A 5 mm wire rail guards the edge of a trolley shelf. Where each rail leg enters the board, a small fitting has to set the rail's height, cover the hole and clamp the board from above.

From the board's upper face, on the leg's axis:

- Board 18 mm thick, hole 7.2 mm.
- The leg is threaded M5 from 14 mm below the face to 1 mm above it. Above that it is powder coated, 5.16 mm across.
- A nut from below clamps with about 600 N (estimated). Its shank reaches to 8 mm below the face.
- The next fitting's axis is 14.8 mm away.
- Sideways push on the leg: 20 N, 38 mm above the face.
- The board's face should see less than 10 MPa from the clamping.
- In plain sight, and wiped with disinfectant.

Twelve go on each trolley: 4,800 a year.

A threaded wire has no shoulder, so this piece supplies one. It is turned from C360 brass bar, which cuts and taps cleanly in one set-up, then nickel plated for looks and cleaning.

The flange is 12 mm across. Around the 7.2 mm hole it bears on 72 mm², so 600 N gives 8.3 MPa, and it still leaves 2.8 mm to an equal neighbour. It is 2 mm high and domed, so a cloth slides over it.

Below it, a 7.1 mm shank fits the hole with 0.1 mm of play and carries the leg's sideways push into the board's thickness. It is 7 mm long and so stops 1 mm short of the nut, which lets the two flanges clamp the board before the shanks can meet. Its tip is chamfered to find the hole.

The M5 thread is 7.5 mm long, 1.5 diameters. Above it, a mouth of 5.4 mm diameter and 1.5 mm depth takes the coated wire and hides the end of the coat.

The model, in CadQuery:

```python
"""Collar."""

import cadquery as cq

WIRE_D = 5
COLLAR_D = 12
COLLAR_H = 2
COLLAR_EDGE, COLLAR_TOP_D, COLLAR_DOME_R = 0.5, 6.5, 5
COLLAR_SHANK_D, COLLAR_SHANK_L = 7.1, 7
COLLAR_MOUTH_D, COLLAR_MOUTH_L = 5.4, 1.5  # takes the coated wire and hides the end of the coat
CHAMFER = 0.5

# domed flange
flange = (
    cq.Workplane("XZ")
    .moveTo(0, 0)
    .lineTo(0, COLLAR_H)
    .lineTo(COLLAR_TOP_D / 2, COLLAR_H)
    .radiusArc((COLLAR_D / 2, COLLAR_EDGE), COLLAR_DOME_R)
    .lineTo(COLLAR_D / 2, 0)
    .close()
    .revolve(360, (0, 0, 0), (0, 1, 0))
)
shank = cq.Workplane("XY").circle(COLLAR_SHANK_D / 2).extrude(-COLLAR_SHANK_L)

collar = (
    flange.union(shank)
    .faces("<Z")
    .edges()
    .chamfer(CHAMFER)
    .faces(">Z")
    .workplane(origin=(0, 0, COLLAR_H))
    .cboreHole(WIRE_D, COLLAR_MOUTH_D, COLLAR_MOUTH_L)  # tapped M5 for the rail
)

result = collar
```
